In a paper shredder, toothed blades are stacked along two parallel hexagon shafts. This part fills the space between the last shim of a stack and the flange of the shaft's bush.

- Shaft: 12 mm across flats, 13.86 mm across corners. The hexagon stops 0.2 mm short of the part's outer end.
- Bush flange: 12 mm bore, 18 mm outside. The part turns against it, greased.
- Shim: 14 mm bore, 20 mm outside.
- Length to fill: 6.13 mm. Shims are chosen to suit, but the blades have only 0.1 mm a side, so the part's ends must be true.
- The other shaft is 30 mm away, and its teeth sweep a 21 mm radius right beside this part.
- It carries light side thrust and no torque.
- Two in each machine: 200,000 a year.

The opposite teeth decide the outside: 30 - 21 leaves a radius of 9 mm. I take 17 mm diameter, which clears them by 0.5 mm and still lies wholly on the 18 mm flange.

A plain round bore of 14 mm slides over the hexagon's corners with 0.14 mm of play. No torque passes, so a hexagonal bore would gain nothing. The wall is then 1.5 mm, which is enough to fill well with powder.

The ring is pressed and sintered in steel. Shims take up small errors of length, but pressing alone doesn't leave the ends true enough for a 0.1 mm blade clearance, so they are ground, to a length of 6.13 mm.

The part in CadQuery (millimetres):

```python
"""Long end spacer."""

import cadquery as cq

STATIONS = 27
PITCH = 8.1
BLADE_T = 0.57
SHIM_T = 1
STACK_PLAY = 0.05
FRONT_XS = [PITCH * (k - (STATIONS - 1) / 2 + 0.25) for k in range(STATIONS)]
SPACER_D = 17
SPACER_BORE = 14
PLATE_X = 113
BUSH_FLANGE_T = 2
STACK_END = PLATE_X - BUSH_FLANGE_T - STACK_PLAY / 2  # each stack runs between the flanges of its bushes
LONG_END = STACK_END + FRONT_XS[0] - BLADE_T - SHIM_T

outside = SPACER_D
bore = SPACER_BORE
length = LONG_END

result = cq.Workplane("XY").circle(outside / 2).circle(bore / 2).extrude(length)
```
